Please design the stand that holds a satellite antenna above a float's instrument. Datum: instrument axis, top of its mounting plate z 0, y forward. It shares the instrument's four M6 screws at (±52, ±22). On top it takes a round plastic base, 60 mm across, with M5 threads from below at x ±20; antenna, adapter and base weigh 0.9 kg together. Under it, at (0, -17), sits a plug 21 mm across and 23.5 mm high that must be lifted 9 mm to unplug, with a guard 42 mm wide and 15 mm high round it. The antenna's cable rises at y 46 and is 4.5 mm thick. Rain, spray and sun; nothing magnetic. One per float, 200 floats a year.

Four bends in one strip make a hat that stands over the plug, so it is laser cut and bent from 2 mm 5052-H32, which bends without cracking and isn't magnetic. White powder coat covers it.

The plug needs 23.5 + 9 = 32.5 mm of height to come off. The top is 37 mm high, 35 mm underneath, so it can be unplugged with the antenna in place. The legs are 80 mm apart outside, which leaves 17 mm beside the guard. The feet turn outward to x ±60, where the screws can be reached from above.

It is 64 mm long: enough to back the 60 mm base, and short of the cable at y 46. The bends have a 2 mm inside radius, equal to the sheet, and the feet's corners are rounded to 5 mm. The holes are 6.6 mm for M6 and 5.5 mm for M5.

The model, in FreeCAD:

```python
"""Antenna bridge."""

import FreeCAD as App
import Part
from FreeCAD import Vector

PROFILER_SCREWS = [(x, y) for x in (52, -52) for y in (22, -22)]
BRIDGE_T, BRIDGE_R, BRIDGE_L, BRIDGE_W, BRIDGE_FOOT, BRIDGE_H, BRIDGE_CORNER = 2, 2, 64, 80, 60, 37, 5
BASE_SCREW_X = 20
M6_CLEAR = 6.6
M5_CLEAR = 5.5
SIDES = (1, -1)  # starboard, port

t, leg = BRIDGE_T, BRIDGE_W / 2
half = [(leg - t, BRIDGE_H - t), (leg - t, 0), (BRIDGE_FOOT, 0), (BRIDGE_FOOT, t), (leg, t), (leg, BRIDGE_H)]
hat = [Vector(x, -BRIDGE_L / 2, z) for x, z in half + [(-x, z) for x, z in half[::-1]]]
bridge = Part.Face(Part.makePolygon(hat + hat[:1])).extrude(Vector(0, BRIDGE_L, 0))

# bends: the edges along y, centred on y = 0
for corners, radius in (((half[0], half[4]), BRIDGE_R), ((half[1], half[5]), BRIDGE_R + t)):
    bends = [
        e for e in bridge.Edges
        if abs(e.CenterOfMass.y) < 0.001
        and (round(abs(e.CenterOfMass.x), 3), round(e.CenterOfMass.z, 3)) in corners
    ]
    bridge = bridge.makeFillet(radius, bends)

# upright edges at the ends of the feet
foot_corners = [
    e for e in bridge.Edges
    if abs(e.CenterOfMass.x) > BRIDGE_FOOT - 0.01 and abs(e.CenterOfMass.y) > BRIDGE_L / 2 - 0.01
    and abs(e.CenterOfMass.z - t / 2) < 0.01
]
bridge = bridge.makeFillet(BRIDGE_CORNER, foot_corners)

holes = [Part.makeCylinder(M6_CLEAR / 2, BRIDGE_H + 2, Vector(x, y, -1)) for x, y in PROFILER_SCREWS]
holes += [Part.makeCylinder(M5_CLEAR / 2, BRIDGE_H + 2, Vector(s * BASE_SCREW_X, 0, -1)) for s in SIDES]

result = bridge.cut(holes)
Part.show(result)
```
